Design the body of a 24 V axial fan, 30,000 a year. It guides the air, carries the motor and takes away about 5 W of motor heat.

Inlet face is z = 0; angles are about the axis.
- Mounting: inlet sits in a 138.6 mm collar, 2.5 high. Two 4 mm screw shanks at radius 81, at -45° and 135°, clamp with up to 300 N at z = 55.
- Impeller: blades 130.8 mm across at z = 12, narrowing to 129.8 at z = 41; the hub ends at z = 46, and its shaft, through both bearings, at z = 54.2.
- Bearings 5 x 16 x 5: from z = 23.5 and z = 47.5, running true to each other.
- Stator: bore 20.06 mm with a flat 9.33 from the axis at 0°, from z = 24.5 to 36.5.
- Circuit board: 68 mm across, rear face at z = 50.5, two M3 screws at radius 23.5, at ±90°. Solder ends stand 1 mm behind it.
- Two leads in a 4 mm sleeve leave the board at 0° and turn forward over the rim. Cable ties must hold them.
- Earth: M4 screw at -20°, radius 70.5.

Heat and bearing alignment both call for metal. Aluminium A380 is die cast, and then the stator seat and both bearing seats are cut in one set-up so that they run true.

The bore is 134 mm at the inlet and narrows slightly, which leaves about 1.4 mm at the blade tips. Four struts, 8 mm wide and 4.5 mm deep, carry the motor base. They conduct the 5 W to the rim with a drop of about 12 K.

The bearing tube is 20 mm outside and its seats are 16.02 mm for retaining compound. A flat keys the stator, and a shoulder at z = 36.5 stops it. At the flat the wall over the front seat is still 1.3 mm.

The base is recessed to z = 52.5, so the solder ends have 2 mm. The strut at 0° has a channel 2.2 mm deep. The sleeve stands 1.8 mm proud of it, so the ties grip the sleeve and not just the metal. At the rim the leads bend over a cast 4 mm radius. If it stopped at the die's parting line, z = 50.5, it would leave a square ledge of 0.4 mm, which can chafe the sleeve. So the parting line drops at the channel, and the radius runs on to the rim's side at about z = 49.3.

The opening in the base reaches out to radius 35 and goes right through to z = 50.5, where its drafted wall still clears the recess's. If it ended 1.5 mm further in, the channel's floor would run out over the recess only 0.3 mm thick: too thin to cast soundly, and a sharp edge under the leads. Now the floor is 2.3 mm thick where it meets the opening, and its edge is rounded by 1 mm.

The model, in build123d:

```python
"""Fan housing."""

from build123d import *

WALL = 2
FAN_R, FAN_DEPTH, HOLE_R, EAR_R, FAN_FLANGE_Z = 75, 55, 81, 5, 50.5
BORE_R, RING_R, FLARE_Z, STEP_Z = 67, 69, 31.5, 43.5
EAR_ANGLE = -45
EARS = PolarLocations(HOLE_R, 2, EAR_ANGLE).locations
BASE_R, BASE_Z, STRUT, RIM_GROOVE_R = 37, 52.5, 8, 70.5
CHANNEL, CHANNEL_Z, SADDLE_R = 5, 52.8, 4  # the sleeved leads lie in a strut, and leave the rim over a rounded saddle
EARTH = Rot(Z=-20) * Pos(RIM_GROOVE_R, 0)
EARTH_THREAD, EARTH_DRILLED = 8, 10.5  # M4 for a ring lug
BEARING_D = 16
BEARING_W = 5
SEAT_D = BEARING_D + 0.02
TUBE_D, TUBE_FLAT, TUBE_Z, REAR_BEARING_Z, ABUTMENT_D, LEAD_IN = 20, 9.3, 23.5, 47.5, 13.6, 0.4
CORE_Z = 30.5
STACK = 12
BOARD_R = 34
BOARD_SCREWS = PolarLocations(23.5, 2, 90).locations
SUPPLY_PAD_X, OPENING_R, EDGE_R = 29.5, 35, 1  # the leads' opening reaches past the recess, and the channel's floor is rounded there
WAIST_Z = (TUBE_Z + BEARING_W + REAR_BEARING_Z) / 2
UP = (Align.CENTER, Align.CENTER, Align.MIN)
DOWN = (Align.CENTER, Align.CENTER, Align.MAX)


def rearward(z):
    return Plane.XY.offset(z)


def forward(z):
    """A sketch plane that extrudes against the air flow."""
    return Plane((0, 0, z), x_dir=(-1, 0, 0), z_dir=(0, 0, -1))


def turned(*profile):
    """The solid of revolution of an outline of corners (r, z) or (r, z, radius)."""
    with BuildPart() as body:
        with BuildSketch(Plane.XZ) as section:
            Polygon(*(corner[:2] for corner in profile), align=None)
            for r, z, radius in (corner for corner in profile if len(corner) == 3):
                fillet(section.vertices().sort_by_distance((r, z, 0))[0], radius)
        revolve(axis=Axis.Z)
    return body.part


flange = FAN_DEPTH - FAN_FLANGE_Z
outside = [(RING_R, 0), (RING_R + 0.6, FLARE_Z), (RING_R + 2, STEP_Z - 0.5, 1.5), (FAN_R - 1, STEP_Z), (FAN_R - 0.8, FAN_FLANGE_Z)]
front_seat, rear_seat, shoulder = TUBE_Z + BEARING_W, REAR_BEARING_Z + BEARING_W, CORE_Z + STACK / 2
seat, tube, abutment = SEAT_D / 2, TUBE_D / 2, ABUTMENT_D / 2
with BuildPart() as groove:  # cores out the rim
    add(turned((69, STEP_Z + 2.5, 1), (71.8, STEP_Z + 2.5, 1), (72.3, FAN_DEPTH), (68.6, FAN_DEPTH)))
    with Locations(Pos(Z=STEP_Z) * EARTH):
        Cone(4.6, 4, FAN_DEPTH - STEP_Z, align=UP, mode=Mode.SUBTRACT)
    with BuildSketch(rearward(STEP_Z)), Locations((RIM_GROOVE_R, 0)):  # a rib carries the leads across it
        Rectangle(STRUT, 2.6)
    extrude(amount=FAN_DEPTH - STEP_Z, taper=3, mode=Mode.SUBTRACT)
with BuildPart() as channel:  # the sleeve stands proud of it, so that the ties grip
    start = OPENING_R - 0.2 + EDGE_R  # 0.2 for the draft of the opening's wall
    with BuildLine(Plane.XZ):
        FilletPolyline((start, CHANNEL_Z), (FAN_R - 0.8, CHANNEL_Z), (FAN_R - 0.8, STEP_Z), radius=SADDLE_R)
    with BuildSketch(Plane.YZ.offset(start)) as section:
        with Locations((0, CHANNEL_Z)):
            Trapezoid(CHANNEL, flange, 95, align=(Align.CENTER, Align.MIN))
        fillet(section.vertices().group_by(Axis.Y)[0], 1)
    sweep()
    revolve(section.sketch, axis=Axis((start, 0, CHANNEL_Z - EDGE_R), (0, -1, 0)), revolution_arc=90)  # rounds the floor's edge at the opening
with BuildPart() as housing:
    add(turned((0, 0), *outside, (0, FAN_FLANGE_Z)))
    with BuildSketch(Plane.YZ):  # a fine rib down each side, from above the collar that the inlet sits in
        rib = [(RING_R, 3), *outside[1:]]
        Polygon(*((r - 1, z) for r, z, *_ in rib), *((r + 0.4, z) for r, z, *_ in reversed(rib)), align=None)
        mirror(about=Plane.YZ)
    extrude(amount=0.4, both=True)
    with BuildSketch(rearward(FAN_FLANGE_Z)):
        Circle(FAN_R)
        tangent = Vector(FAN_R, 0).rotate(Axis.Z, 30)
        with PolarLocations(0, 2, EAR_ANGLE):
            tip = Vector(HOLE_R, 0) + tangent * EAR_R / FAN_R
            Polygon((tangent.X, -tangent.Y), (tip.X, -tip.Y), (tip.X, tip.Y), (tangent.X, tangent.Y), align=None)
        with Locations(EARS):
            Circle(EAR_R)
    extrude(amount=flange, taper=2)
    add(turned((0, 0), (BORE_R, 0), (BORE_R - 0.9, FAN_FLANGE_Z), (BORE_R, FAN_DEPTH), (0, FAN_DEPTH)), mode=Mode.SUBTRACT)
    add(groove.part, mode=Mode.SUBTRACT)
    with Locations(rearward(FAN_FLANGE_Z)), Locations(EARS):
        Cone(2.25, 2.5, flange, align=UP, mode=Mode.SUBTRACT)
    # struts, motor base and bearing tube
    with BuildSketch(rearward(FAN_FLANGE_Z)):
        with PolarLocations((BASE_R + BORE_R - 0.5) / 2, 4):
            Rectangle(BORE_R - BASE_R + 2.5, STRUT)
    extrude(amount=flange, taper=3)
    add(turned((seat + LEAD_IN, TUBE_Z), (tube - LEAD_IN, TUBE_Z), (tube, TUBE_Z + LEAD_IN), (tube, shoulder), (11.3, shoulder), (11.7, FAN_FLANGE_Z, 0.5), (13.8, FAN_FLANGE_Z),
               (14, BASE_Z, 1), (BOARD_R + 0.4, BASE_Z, 1), (BOARD_R + 0.6, FAN_FLANGE_Z), (BASE_R, FAN_FLANGE_Z), (BASE_R - 0.2, FAN_DEPTH),
               (10, FAN_DEPTH), (9.8, rear_seat, 0.8), (seat + LEAD_IN, rear_seat), (seat, rear_seat - LEAD_IN), (seat, REAR_BEARING_Z),
               (abutment, REAR_BEARING_Z), (abutment - 0.5, WAIST_Z), (abutment, front_seat), (seat, front_seat), (seat, TUBE_Z + LEAD_IN)))
    with Locations((TUBE_FLAT, 0, shoulder)):  # a flat keys the stator
        Box(WALL, TUBE_D, shoulder, align=(Align.MIN, Align.CENTER, Align.MAX), mode=Mode.SUBTRACT)
    with Locations(rearward(FAN_DEPTH)):
        with Locations(BOARD_SCREWS):
            Cone(3.5, 3.8, flange, align=DOWN)
            Hole(1.5, flange)
        with Locations(EARTH):
            Hole(2, EARTH_THREAD)
            Hole(1.65, EARTH_DRILLED)
    with BuildSketch(forward(FAN_DEPTH)):  # the leads come out through the base, and lie in a channel
        with Locations((-OPENING_R, 0)):
            RectangleRounded(OPENING_R - SUPPLY_PAD_X + 3, 9, 2, align=(Align.MIN, Align.CENTER))
    extrude(amount=flange, taper=3, mode=Mode.SUBTRACT)
    add(channel.part, mode=Mode.SUBTRACT)

result = housing.part
```
